- One of a pair of posts that carry a film roller, three static bars and a camera deck above a machine's side plates.
- Datum: the side plate's top edge, 20 mm wide, directly below the roller's axis.
- The plate has upright M8 threads 46 and 68 mm in front of the datum.
- Roller: held by an M10 screw across the post, 180 mm up.
- Bar arm: two M6 screws across the post, 90 mm up, 15 mm before and behind the axis.
- Camera deck: lies on top at 232 mm, held by two M6 screws from above, 16 mm before and behind the axis.
- Load on each post: 360 N down, and 40 N forward at roller height.
- Yearly: 40.

The film pulls the post forward, toward its screws, so the foot reaches forward too. The toe is 50 mm long and 15 mm high, and its tip lies 80 mm ahead of the roller's axis. The forward pull tips with 40 × 180 = 7.2 N m, while the load from above holds back with 360 × 80 = 28.8 N m. The post stands by itself, and the two M8 screws mainly keep it in place.

A thickness of 20 mm matches the plate's edge and leaves 7 mm on each side of the M6 threads in the top. The width of 60 mm surrounds the screw holes with ample metal.

Everything lies in one flat outline, so it is laser-cut from aluminium plate in one piece, with no welded foot to pull crooked. The cross holes are drilled in a jig, so that both posts hold the roller level. It is powder coated.

CAD program (OpenSCAD, mm):

```openscad
// Upright.

$fn = 96;

PITCH = [[3, 0.5], [4, 0.7], [5, 0.8], [6, 1], [8, 1.25], [10, 1.5], [12, 1.75], [14, 2], [16, 2]];
TAP_DRILL = [[3, 2.5], [4, 3.3], [5, 4.2], [6, 5], [8, 6.8], [10, 8.5], [12, 10.2], [14, 12], [16, 14]];
CLEAR = [[3, 3.4], [4, 4.5], [5, 5.5], [6, 6.6], [8, 9], [10, 11], [12, 13.5], [14, 15.5]];
DRILL_POINT = 0.3;  // 118 degree point, times the drill
PLATE_T = 20;
HOUSING_H = 1000;
BACKING = [875, 1180];
UPRIGHT_W = 60;
UPRIGHT_H = 232;
TOE_L = 50;
TOE_H = 15;
TOE_BOLTS = [-68, -46];
BAR_ARM_Z = 1090;
BAR_ARM_SCREWS = [-15, 15];
DECK_SCREWS = [-16, 16];
eps = 0.01;

// A through hole, down from the origin.
module drill(d, depth) {
    translate([0, 0, -depth - eps])
        cylinder(d = d, h = depth + 2 * eps);
}

// A blind metric thread, down from the origin, drilled three pitches deeper.
module tap(size, depth) {
    core = lookup(size, TAP_DRILL);
    floor_z = depth + 3 * lookup(size, PITCH);
    rotate_extrude()
        polygon([
            [0, eps],
            [size / 2, eps],
            [size / 2, -depth],
            [core / 2, -depth],
            [core / 2, -floor_z],
            [0, -floor_z - DRILL_POINT * core]
        ]);
}

module profile() {
    translate([-UPRIGHT_W / 2, 0])
        square([UPRIGHT_W, UPRIGHT_H]);
    translate([-UPRIGHT_W / 2 - TOE_L, 0])
        square([UPRIGHT_W / 2 + TOE_L, TOE_H]);
}

difference() {
    rotate([90, 0, 90])
        linear_extrude(PLATE_T, center = true)
            profile();

    for (y = TOE_BOLTS)
        translate([0, y, TOE_H])
            drill(lookup(8, CLEAR), TOE_H);

    translate([PLATE_T / 2, 0, BACKING[1] - HOUSING_H])
        rotate([0, 90, 0])
            drill(lookup(10, CLEAR), PLATE_T);

    for (y = BAR_ARM_SCREWS)
        translate([PLATE_T / 2, y, BAR_ARM_Z - HOUSING_H])
            rotate([0, 90, 0])
                drill(lookup(6, CLEAR), PLATE_T);

    for (y = DECK_SCREWS)
        translate([0, y, UPRIGHT_H])
            tap(6, 14);
}
```
